A bell crank turns a piston's lift into a finger's sideways travel. Datum: its pivot axis, fingers closed. It sits on a bronze bush, 5.53 mm outside. A 2.5 mm pin on the piston rod stands 12.5 mm inward and 1 mm up; it moves straight, 0.2 mm up and 4.9 mm down, with up to 70 N. A second 2.5 mm pin, on the finger, stands 2 mm outward and 10.5 mm up, moves level by 4.2 mm, nearly all inward, and takes up to 87 N along its path.

Across its thickness the lever has 2.3 mm. The body ends 4.5 mm outward of the pivot, and nothing may stick out. A slider passes 4.2 mm above the pivot, from 3 mm inward on, and moves with the finger's pin. The finger drops in from above. We need 3,000 a year, with little play.

Both pins move straight while the lever's ends swing, so each end is an open fork in which its pin can slide. The shape is flat, and I laser-cut it from 2 mm 16MnCr5 without a die.

Fully open, the upper fork slopes 21.7 degrees, and the pin presses on it with 87 / cos 21.7° = 94 N. On 2 mm of fork that is about 1,160 MPa. The lever is therefore case-hardened, and forks and bore are ground afterwards. The forks are 2.54 mm wide, 0.04 mm over the pins. Their roots lie 0.9 mm behind the pins' closed places, because the finger's pin dips 0.2 mm inward during the stroke, and are drilled 2.6 mm wide so that the wheel runs out without a step. Flared mouths help the pins in.

At the root, the thinnest tine is the upper fork's outer one, 0.95 mm. Even the full 94 N on an arm of 0.9 mm gives it a nominal 280 MPa. The hub's radius is 4.25 mm, inside the body's end, and the inner arm tops out at 3.6 mm, under the slider.

The part in build123d (millimetres):

```python
"""Lever."""

import math
from build123d import *

PIVOT_X = 12.5
PIN_D = 2.5  # cross pin and drive pins, where they run in the forks
LEVER_T = 2
HUB_R = 4.25
HUB_BORE = 5.5
ARM_UP, DRIVE_OFFSET, CROSS_OFFSET = 10.5, 2, 1  # closed, the pins stand this far off the axes through the pivot
FORK_PLAY, FORK_RESERVE, FORK_FLARE = 0.04, 0.9, 0.3  # the flanks are ground after the quench; the pins dip into the forks on their way, and stay on the flanks
FORK_ROOT = 2.6  # wider than the fork, so that the wheel runs out and leaves no step
INNER_REACH, INNER_HALF, UPPER_REACH, WAIST, WAIST_R, TINE_R = 14.3, 2.6, 11.7, 1.4, 2, 0.3
FORK_W = PIN_D + FORK_PLAY
CROSS_ROOT, DRIVE_ROOT = (FORK_RESERVE - PIVOT_X, CROSS_OFFSET), (DRIVE_OFFSET, ARM_UP - FORK_RESERVE)
TAN30 = math.tan(math.radians(30))


def fork_room(depth, stock):
    """A fork's room: its root's centre is the origin, and its mouth, flared by 30 degrees, lies depth along X."""
    half, mouth = FORK_W / 2 - stock, FORK_W / 2 + FORK_FLARE
    throat = depth - (mouth - half) / TAN30
    with BuildSketch() as room:
        Polygon((0, -half), (throat, -half), (depth, -mouth), (depth, mouth), (throat, half), (0, half), align=None)
        Circle(FORK_ROOT / 2 - stock)
    return room.sketch


def lever_outline(stock=0.0):
    # The right bell crank about its pivot, with stock left in its bore and forks
    heel = (-INNER_REACH, CROSS_OFFSET - INNER_HALF)
    knee = (-WAIST, CROSS_OFFSET + INNER_HALF)
    turn = math.atan2(heel[1], heel[0]) + math.acos(HUB_R / math.hypot(*heel))
    tangent = (HUB_R * math.cos(turn), HUB_R * math.sin(turn))
    forks = [Location(CROSS_ROOT, 180) * fork_room(INNER_REACH + CROSS_ROOT[0], stock), Location(DRIVE_ROOT, 90) * fork_room(UPPER_REACH - DRIVE_ROOT[1], stock)]
    with BuildSketch() as outline:
        with BuildLine():
            Polyline((HUB_R, 0), (HUB_R, UPPER_REACH), (0, UPPER_REACH), knee, (-INNER_REACH, knee[1]), heel, tangent)
            ThreePointArc(tangent, (0, -HUB_R), (HUB_R, 0))
        make_face()
        fillet(outline.vertices().sort_by_distance(knee)[0], WAIST_R)
        fillet(outline.vertices().group_by(Axis.X)[0] + outline.vertices().group_by(Axis.Y)[-1], TINE_R)
        add(forks, mode=Mode.SUBTRACT)
        Circle(HUB_BORE / 2 - stock, mode=Mode.SUBTRACT)
    return outline.sketch


outline = lever_outline()
with BuildPart() as lever:
    extrude(outline, LEVER_T, dir=(0, 0, 1))

result = lever.part
```
